A wire basket extends a plastic ball hopper upward, and this part is the basket's foot: it rests on the hopper's rim and joins the basket's 34 uprights of 2.5 mm wire, which cross its inside at most 31 mm apart. Measured from the hopper's middle, the rim's flat ledge is bounded by a 1.5 mm high bead whose inner face lies 139 mm out at each side, 99 mm to the front and 112 mm to the rear, with corners of R38 in front and R18 behind; the ledge is flat over at least 3.5 mm along the straights. Three hooks that reach under the rim are fixed to it, at both sides and in the middle of the front, each between two uprights, and one may carry 30 N when someone lifts a full unit by one side of the basket; 5,000 are needed a year, for indoor use.

The ring must lie inside the bead without rubbing and stay stiff between the uprights. I bend it from 3.5 mm mild steel wire, which welds readily to uprights and hooks. Its centre line is 272 mm wide and 205 mm deep, so its outside stays 1.25 mm clear of the bead along all four sides, enough for the coating and for bending errors. The corners are R35 in front and R16 at the rear, to follow the bead.

A hook's 30 N halfway between two uprights bends the wire with 30 x 31 / 4 = 233 N mm, or 55 MPa on its 4.2 mm³ section modulus, far below the steel's yield. The ends meet in the middle of the rear, on a straight and between two uprights, with a 0.2 mm gap that a butt weld closes. The basket is powder coated after welding.

CAD program (build123d, mm):

```python
"""Bottom ring."""

import math
from functools import cache
from build123d import *

RIM_Z = 195
RING_D = 3.5
BASKET_FOOT = (136, -96, 109, RIM_Z + RING_D / 2)  # half width, front, rear, height: 1.25 clear of the bead all round
BASKET_TOP = (161, -111, 114.5, 330)
MID_RING_Z = (259, 279)  # front, rear
RING_CORNERS = {"bottom": (35, 16), "middle": (27, 15), "top": (15, 15)}  # front, rear
DIP_Z, DIP_R = 286, 130
BUTT_GAP = 0.2  # as bent; a butt weld then closes each ring


def rounded_path(points, radii, closed=False):
    """Straights through the points, with an arc at each corner that has a radius."""
    points, runs = [Vector(p) for p in points], []
    for k, (p, r) in enumerate(zip(points, radii)):
        if not r:
            runs.append([p])
            continue
        a, b = (points[k - 1] - p).normalized(), (points[(k + 1) % len(points)] - p).normalized()
        half = math.radians(a.get_angle(b)) / 2
        runs.append([p + a * r / math.tan(half), p + (a + b).normalized() * (r / math.sin(half) - r), p + b * r / math.tan(half)])
    edges = []
    for run, after in zip(runs, runs[1:] + [runs[0] if closed else None]):
        edges += [Edge.make_three_point_arc(*run)] if len(run) == 3 else []
        edges += [Edge.make_line(run[-1], after[0])] if after else []
    return Wire(edges)


def basket_corner(z, rear):
    """The right front or rear edge of the basket's flare at that height."""
    x, front_y, rear_y, _ = (a + (b - a) * (z - BASKET_FOOT[3]) / (BASKET_TOP[3] - BASKET_FOOT[3]) for a, b in zip(BASKET_FOOT, BASKET_TOP))
    return (x, rear_y if rear else front_y, z)


def ring_corners(which):
    """Points and bend radii of a ring, from its butt weld at the rear."""
    front_z, rear_z = {"bottom": [BASKET_FOOT[3]] * 2, "middle": MID_RING_Z, "top": [BASKET_TOP[3]] * 2}[which]
    front, rear = basket_corner(front_z, False), basket_corner(rear_z, True)
    half = [((BUTT_GAP / 2, *rear[1:]), 0), (rear, RING_CORNERS[which][1]), (front, RING_CORNERS[which][0])]
    dip = [((0, *basket_corner(DIP_Z, False)[1:]), DIP_R)] * (which == "top")
    return list(zip(*half, *dip, *[((-x, y, z), r) for (x, y, z), r in reversed(half)]))


@cache
def ring_path(which):
    return rounded_path(*ring_corners(which))


which = "bottom"
path = ring_path(which)
d = RING_D

with BuildPart() as wire:
    with BuildSketch(Plane(path @ 0, z_dir=path % 0)):
        Circle(d / 2)
    sweep(path=path)

result = wire.part
```
